Up to twenty cables, 4 to 9 mm thick and at most 2 kg in all, run lengthwise past a robot's lift on each side. They need a support that keeps them off the moving parts. Both sides are alike, so 300 a year.

It mounts on the lift's steel base plate. Datum: the middle of that plate's top, x lengthwise, y outward. The plate's edge is at y = 250, apart from one level ear that reaches further out. M5 threads are ready at y = 241, x = −190, 0 and 190. M12 screws with 24 mm washers stand at y = 232, x = ±78, ±118, ±290 and ±330, and must stay free for a hexagon key. So must the lifting-eye threads at y = 222, x = ±255.

Outside, a wheel box begins at y = 315, within x = ±109.5, and rises 14.5 mm above the plate. Inside y = 210 there are gears. Overhead, the lift's moving carrier comes down to 81 mm above the plate. The robot shakes over floor joints; the air is dry.

The plate offers only 18 mm of seat between its M12 screws and its edge, so the tray is bolted there and reaches out over the edge. It is 2 mm S235, laser-cut and bent once, 550 mm long, and so ends 3 mm short of the washers at x = ±290.

The floor runs from y = 232 to 312, which leaves 3 mm to the wheel box. An outer lip 28 mm high stops cables from sliding towards the wheel and stiffens the free edge. The inner side stays open, so looms are laid in from there.

Six round reliefs of 28 mm are cut into the inner edge, at the four M12 screws within its length and the two lifting eyes. They clear the 24 mm washers by 2 mm, so the lift can be unbolted with the cables in place.

Seven slots of 14 × 5 mm in the lip take cable ties, one every 79 mm.

CAD program (build123d, mm):

```python
"""Cable tray. y is measured from the robot's middle."""

from build123d import *

PADS_X = (98, 310)
PAD_SCREW_Y = 232
PAD_PITCH = 40
HOIST_HOLES = [(sx * 255, sy * 222) for sx in (-1, 1) for sy in (-1, 1)]
TRAY_T = 2
DUCT_L, DUCT_FROM, DUCT_TO, DUCT_LIP, DUCT_SCREWS = 550, 232, 312, 28, [(x, 241) for x in (-190, 0, 190)]
DUCT_RELIEF = 28
CLEAR = {3: 3.4, 4: 4.5, 5: 5.5, 6: 6.6, 8: 9, 10: 11, 12: 13.5}


def grid(x, y):
    return [(sx * x / 2, sy * y / 2) for sx in (-1, 1) for sy in (-1, 1)]


def pair(pitch):
    return [(-pitch / 2, 0), (pitch / 2, 0)]


def point(place, *at):
    return (place * Pos(*at)).position


def plan_points(places, points):
    return [tuple(point(place, *p))[:2] for place in places for p in points]


PADS = [p for x in PADS_X for p in grid(2 * x, 2 * PAD_SCREW_Y)]
LIFT_BASE_SCREWS = plan_points([Pos(*pad) for pad in PADS], pair(PAD_PITCH))


def folded(points, thickness, radius):
    """Section of a folded strip, lying to the left of the line through points."""
    ways = [(Vector(b) - Vector(a)).normalized() for a, b in zip(points, points[1:])]
    lefts = [Vector(-w.Y, w.X) * thickness for w in ways]
    shifts = [lefts[0], *((a + b) / (1 + a.dot(b) / thickness ** 2) for a, b in zip(lefts, lefts[1:])), lefts[-1]]
    others = [Vector(p) + s for p, s in zip(points, shifts)]
    with BuildSketch() as section:
        Polygon(*points, *[(p.X, p.Y) for p in reversed(others)], align=None)
        for k in range(1, len(points) - 1):
            outer, inner = (Vector(points[k]), others[k])[::1 if ways[k - 1].cross(ways[k]).Z > 0 else -1]
            fillet(section.vertices().sort_by_distance(inner)[0], radius)
            fillet(section.vertices().sort_by_distance(outer)[0], radius + thickness)
    return section.sketch


with BuildPart() as tray:
    extrude(Plane.YZ * folded([(DUCT_FROM, 0), (DUCT_TO, 0), (DUCT_TO, DUCT_LIP)], TRAY_T, TRAY_T), amount=DUCT_L / 2, both=True)
    with Locations(*DUCT_SCREWS):
        Hole(CLEAR[5] / 2)
    with Locations(*[(x, DUCT_FROM) for x, y in LIFT_BASE_SCREWS + HOIST_HOLES if y > 0 and abs(x) < DUCT_L / 2]):  # round the lift base's screws and hoisting points
        Hole(DUCT_RELIEF / 2)
    with BuildSketch(Plane.XZ.offset(-DUCT_TO)):  # for cable ties
        with Locations((0, DUCT_LIP - 9)), GridLocations(DUCT_L / 7, 0, 7, 1):
            SlotOverall(14, 5)
    extrude(amount=TRAY_T, mode=Mode.SUBTRACT)

result = tray.part
```
